Each drive wheel of a floor-washing robot needs a shaft from gearbox to hub. Datum: z = 0 at the bearing housing's mounting face, positive toward the wheel, in mm.

- Gearbox: hollow output, 14 mm bore with a 5 mm keyway, z −36 to −6. It must carry torque only.
- Bearings: two 6004 (20 × 42 × 12), at z 4 to 16 and 32 to 44. The housing has a shoulder between them.
- Lip seal for a 25 mm shaft, at z 46.5 to 53.5.
- Hub: 20 mm bore with a 6 mm keyway, z 56 to 86. It is held by an M8 screw and a large washer from outside.
- Wheel load 310 N at z 65, three times that in shocks. Torque 10 N m, 20 at peak.
- Water and detergent at the wheel end.
- 2,000 a year.

Water reaches the seal's running face, so the shaft is stainless steel. I take grade 303 because it turns freely, and every seat here is round.

A 25 mm collar from z 44 to 56 does three jobs: the outboard bearing stops against it, the seal runs on it, and the hub is drawn up to it. The inboard bearing is kept by a circlip in a groove just before z 4. Both bearing seats are turned in one chucking, so they run true to each other.

In shocks the shaft bends by 930 × 27 = 25,100 N mm at the outboard bearing. Over 785 mm³ that is 32 MPa. The 14 mm end sees about 37 MPa of shear at peak torque, before the keyway's effect.

The shaft ends at z 85, 1 mm inside the hub's face, so the screw clamps the hub and not the shaft's end. Both keyways are milled 20 mm long on the same side.

The step from 14 to 20 mm lies at z −5, 1 mm clear of the end of the gearbox's output. At z −6 it would lie right against that end, and with no gap there, a side push on the wheel could reach the gearbox, which must carry torque only.

The part in CadQuery (millimetres):

```python
"""Axle."""

import cadquery as cq

THICK = 8
BEARING_W = 12
BEARINGS_Z = (4, 32)
AXLE_D = 20
AXLE_END_D = 14
COLLAR_D = 25
HUB_Z = (56, 86)
LEAD_IN = 0.5

TAP_DRILL = {3: 2.5, 4: 3.3, 5: 4.2, 6: 5, 8: 6.8}

AXLE_KEYS = ((5, 20, -13 - THICK, AXLE_END_D), (6, 20, 71, AXLE_D))  # width, length, middle, on diameter (DIN 6885 A)
KEY_SUNK = {5: 3, 6: 3.5}
AXLE_TAP = (8, 20, 26)  # M8: thread and drilled depth


def keyway(w, length, z, d):
    """The seat of a parallel key in a shaft along z, toward +x."""
    return cq.Workplane("YZ", origin=(d / 2 - KEY_SUNK[w], 0, z)).slot2D(length, w, 90).extrude(6)


CLIP_Z, CLIP_D = (BEARINGS_Z[0] - 1.5, BEARINGS_Z[0] - 0.2), 19  # DIN 471 groove
AXLE_START, AXLE_STEP, COLLAR_Z, AXLE_END, SLIP = -26 - THICK, 3 - THICK, BEARINGS_Z[1] + BEARING_W, HUB_Z[1] - 1, 0.02  # the step stays 1 clear of the gearbox's output
SEAT_D = AXLE_D + 0.008  # k5, for the bearings

r, e, hub, c = SEAT_D / 2, (AXLE_END_D - SLIP) / 2, (AXLE_D - SLIP) / 2, LEAD_IN
axle = (
    cq.Workplane("XZ")
    .polyline([
        (0, AXLE_START), (e - c, AXLE_START), (e, AXLE_START + c), (e, AXLE_STEP),
        (r - c, AXLE_STEP), (r, AXLE_STEP + c), (r, CLIP_Z[0]),
        (CLIP_D / 2, CLIP_Z[0]), (CLIP_D / 2, CLIP_Z[1]), (r, CLIP_Z[1]),
        (r, COLLAR_Z), (COLLAR_D / 2, COLLAR_Z), (COLLAR_D / 2, HUB_Z[0] - c), (COLLAR_D / 2 - c, HUB_Z[0]),
        (hub, HUB_Z[0]), (hub, AXLE_END - c), (hub - c, AXLE_END), (0, AXLE_END),
    ])
    .close()
    .revolve(360, (0, 0, 0), (0, 1, 0))
)

thread_d, thread, drilled = AXLE_TAP
axle = axle.faces(">Z").workplane(origin=(0, 0, AXLE_END)).cboreHole(TAP_DRILL[thread_d], thread_d, thread, drilled)

for key in AXLE_KEYS:
    axle = axle.cut(keyway(*key))

result = axle
```
